- During transport, keep two folded rotor blades from swinging out beside a drone's arm. The crew puts it on and takes it off by hand before each flight.
- Datum: the arm's axis, a 40 mm carbon tube.
- The blades lie along the arm, about 75 to 105 mm above the axis. Depending on the place along the arm, the pair's edges are about 58 to 64 mm out on one side and 50 to 55 mm on the other.
- It slides along the arm until it is clear of the blades' tips, then comes off the tube sideways. Between the tips and the sleeve of the arm's fold joint, 23 mm of the tube are bare.
- It must not scratch carbon, and must stay put on a rough road.
- Lost ones get replaced, so it should be cheap. 400 a year.

Soft, cheap and springy points to foam: one flat piece, 20 mm thick, cut from sheet by laser with no tool to pay for.

A 39 mm hole grips the 40 mm tube by its own squeeze. From there a throat 28 mm wide opens to one side. The tube is wider than that, so the jaws must spread to let it in and then hold it. Four 15 mm holes round the grip soften the foam there, so that the jaws give without tearing.

Above is a closed window for the blades, 124 mm wide and from 56 to 108 mm over the axis. On the wider side it ranges from a light press of 2 mm to 4 mm of play. On the other side the blade has 7 to 12 mm of play, which still keeps it beside the arm. It has more room in height, because the blades only need to be kept from swinging out. About 10 mm of foam surrounds the window at the sides and top.

The model, in CadQuery:

```python
"""Blade holder. Flat, as it is cut: the arm's axis runs along z through the origin, and y is up."""

import cadquery as cq

HOLDER_T, HOLDER_GRIP, HOLDER_WINDOW, HOLDER_EYES, HOLDER_EYE_D = 20, 39, (62, 56, 108), [(-29, -17), (-9, -35), (-15, 31), (8, 32)], 15  # the eyes are as small as a laser cuts them in this foam
HOLDER_OUTLINE = [(72, 118, 12), (-72, 118, 12), (-76, 36, 20), (-38, -60, 12), (30, -60, 30), (74, -42, 14), (70, -14, 10), (8, -14, 0), (8, 14, 0), (76, 14, 10)]

half, sill, lintel = HOLDER_WINDOW

holder = cq.Workplane("XY").polyline([(x, y) for x, y, _ in HOLDER_OUTLINE]).close().extrude(HOLDER_T)
for x, y, radius in HOLDER_OUTLINE:
    if radius:
        holder = holder.edges(cq.selectors.NearestToPointSelector((x, y, HOLDER_T / 2))).fillet(radius)

window = (
    cq.Workplane("XY")
    .center(0, (sill + lintel) / 2)
    .rect(2 * half, lintel - sill)
    .extrude(HOLDER_T)
    .edges("|Z")
    .fillet(4)
)

holder = (
    holder.cut(window)
    .faces(">Z")
    .workplane(origin=(0, 0, 0))
    .hole(HOLDER_GRIP)
    .pushPoints(HOLDER_EYES)
    .hole(HOLDER_EYE_D)
)

result = holder
```
